- Carries three planet gears and turns the output of a small actuator. Datum: the plane where the output flange seats; depths run rearward.
- Planets: 14.88 mm across, 8.4 mm wide, at 9.6 mm radius, at 0, 120 and 240°, on 4 mm pins. Each has a 0.3 mm washer and 0.1 mm of play at both ends.
- Flange: 12.96 mm boss, 2.2 mm deep; M3 screws entering 3.8 mm on a 25 mm circle at 30, 150 and 270°; 4 mm dowels entering 3 mm on a 20.7 mm circle at 90, 210 and 330°. The dowels mustn't reach the planets.
- Front bearing: 30 mm bore, 4 mm wide, level with the datum.
- Rear plate: 26.99 mm spigot, with M2.5 screws on a 21.4 mm circle at 60, 180 and 300°.
- A 5.8 mm sun gear turns in the middle; fixed teeth surround at 32.8 mm.
- Peak torque 15 N m.
- 1,500 a year.

At peak each pin pushes with 15 / (3 × 0.0096) = 521 N, so I want a stiff cage held at both ends of the planets. Disc and posts are one piece of 42CrMo4, turned to 30 mm, which is the bearing's journal and passes inside the fixed teeth.

Three milled pockets, 15.6 mm wide, clear the planets by 0.36 mm and leave three wedge-shaped posts between them. These widen from under 2 mm at the 14 mm inner bore to about 14 mm at the rim, and have room for an M2.5 thread each. They stand 9.2 mm behind the disc: planet, two washers and play. Lips 1.2 mm long at their ends, turned to 27 mm inside, centre the rear plate, so the screws needn't.

The disc is 4.8 mm thick. Its dowel holes go in 3.8 mm and stop at a 1 mm floor, which keeps the dowels off the planets. The pin holes are 3.98 mm for a press fit.

CAD program (build123d, mm):

```python
"""Output carrier. Zero is the disc's rear face, 4.8 behind the datum where the flange seats; z points forward, to the flange."""

import math
from build123d import *

COVER_RIM, SLEEVE_L, PLATE_RIM, HOUSING_L, CAP_T = 1.5, 40.5, 2.5, 23.5, 4
FLANGE_PROUD = 1.2
LOAD_PCD = 25
LOAD_THREAD = 3
DOWEL_PCD, DOWEL_D, DOWEL_L, DOWEL_PROUD = 20.7, 4, 10, 2.8  # ISO 8734
EDGE, LEAD = 0.2, 0.3  # broken edge, lead-in chamfer
PIN_SLIP = 0.02
PIN_PRESS = 0.02
PITCH, TAP_ROOM = {2: 0.4, 2.5: 0.45, 3: 0.5}, 1
DOWEL_ROOM = 0.8  # under the output dowels, in their blind holes, so that the flange seats on the carrier
OUTPUT_BEARING = (30, 37, 4)  # 6706-2RS, C3; on journals js5, in seats H6
NEEDLE_BEARING = NEEDLE_BEARING_BORE, NEEDLE_BEARING_OD, NEEDLE_BEARING_L = 4, 8, 8  # HK0408: its cup is the raceway; 520 N at peak, of a static rating of 1370 N
CUP_SUNK = 0.2
THRUST_WASHER = (4, 10, 0.3)
CAP_SEAT = 1
OUTPUT_JOURNAL_D = OUTPUT_BEARING[0]
MODULE = 0.4
SUN_Z = 12
PLANET_Z = 36
PLANETS = 3
ORBIT = MODULE * (SUN_Z + PLANET_Z) / 2
SECOND_FACE = NEEDLE_BEARING[2] + 2 * CUP_SUNK
END_PLAY = 0.1
SECOND_GAP = SECOND_FACE + 2 * (THRUST_WASHER[2] + END_PLAY)
SECOND_PIN_D = NEEDLE_BEARING[0]
CARRIER_T, PLANET_POCKET_D, POST_INNER_D = 4.8, 15.6, 14
POST_PILOT_D, POST_LIP = 27, 1.2  # lips on the posts centre the rear plate
POST_SCREW_PCD = 21.4
POST_THREAD = 2.5
POST_TAP_DEPTH = 5.5
FLANGE_BOSS_D = 13
Z_SLEEVE = COVER_RIM
Z_PLATE = Z_SLEEVE + SLEEVE_L
Z_HOUSING = Z_PLATE + PLATE_RIM
Z_CAP = Z_HOUSING + HOUSING_L
Z_OUTPUT = Z_CAP + CAP_T + FLANGE_PROUD
Z_FLANGE = Z_CAP + CAP_SEAT
Z_DOWEL = Z_OUTPUT + DOWEL_PROUD - DOWEL_L
DOWEL_DEPTH = Z_FLANGE - Z_DOWEL + DOWEL_ROOM


def spaced(count, start=0):
    return [start + k * 360 / count for k in range(count)]


def polar(radius, angle):
    return radius * math.cos(math.radians(angle)), radius * math.sin(math.radians(angle))


def on_circle(diameter, angles):
    return [polar(diameter / 2, a) for a in angles]


PLANET_ANGLES, POST_ANGLES = spaced(PLANETS), spaced(PLANETS, 60)
FLANGE_SCREWS_AT = on_circle(LOAD_PCD, spaced(PLANETS, 30))
DOWELS_AT = on_circle(DOWEL_PCD, spaced(PLANETS, 90))
PLANETS_AT = on_circle(2 * ORBIT, PLANET_ANGLES)
POST_SCREWS_AT = on_circle(POST_SCREW_PCD, POST_ANGLES)
POST_END = -SECOND_GAP - POST_LIP
CARRIER_OUTLINE = [(POST_PILOT_D, POST_END, EDGE), (OUTPUT_JOURNAL_D, POST_END, LEAD), (OUTPUT_JOURNAL_D, CARRIER_T, LEAD), (FLANGE_BOSS_D, CARRIER_T, LEAD),
                   (FLANGE_BOSS_D, 0), (POST_INNER_D, 0), (POST_INNER_D, -SECOND_GAP), (POST_PILOT_D, -SECOND_GAP)]


def chamfered(outline):
    """The outline as (radius, height) points, with its chamfers cut."""
    corners, points = [Vector(c[0] / 2, c[1]) for c in outline], []
    for k, corner in enumerate(corners):
        if len(outline[k]) > 2:
            points += [corner + (corners[(k + step) % len(corners)] - corner).normalized() * outline[k][2] for step in (-1, 1)]
        else:
            points.append(corner)
    return [(p.X, p.Y) for p in points]


def half_section(outline):
    with BuildSketch(Plane.XZ) as section:
        Polygon(*chamfered(outline), align=None)
    return section.sketch


def at_height(points, z):
    return [(x, y, z) for x, y in points]


def from_below(points, z):
    return [Location((x, y, z), (180, 0, 0)) for x, y in points]


def pin_hole(d, depth=None):
    CounterSinkHole(d / 2, d / 2 + LEAD, depth=depth, counter_sink_angle=90)


def blind_thread(d, depth):
    Hole(d / 2, depth)
    Hole((d - PITCH[d]) / 2, depth + TAP_ROOM)


with BuildPart() as carrier:
    revolve(half_section(CARRIER_OUTLINE), Axis.Z)
    with BuildSketch():  # the planets' pockets leave three posts
        with PolarLocations(2 * ORBIT, PLANETS):
            SlotCenterToCenter(2 * ORBIT, PLANET_POCKET_D)
    extrude(amount=POST_END, mode=Mode.SUBTRACT)
    with Locations(*at_height(PLANETS_AT, CARRIER_T)):
        pin_hole(SECOND_PIN_D - PIN_PRESS, CARRIER_T)
    with Locations(*at_height(DOWELS_AT, CARRIER_T)):
        pin_hole(DOWEL_D + PIN_SLIP, DOWEL_DEPTH)  # blind: a floor of 1 keeps the dowels off the planets
    with Locations(*at_height(FLANGE_SCREWS_AT, CARRIER_T)):
        Hole(LOAD_THREAD / 2, CARRIER_T)
    with Locations(*from_below(POST_SCREWS_AT, -SECOND_GAP)):
        blind_thread(POST_THREAD, POST_TAP_DEPTH)

result = carrier.part
```
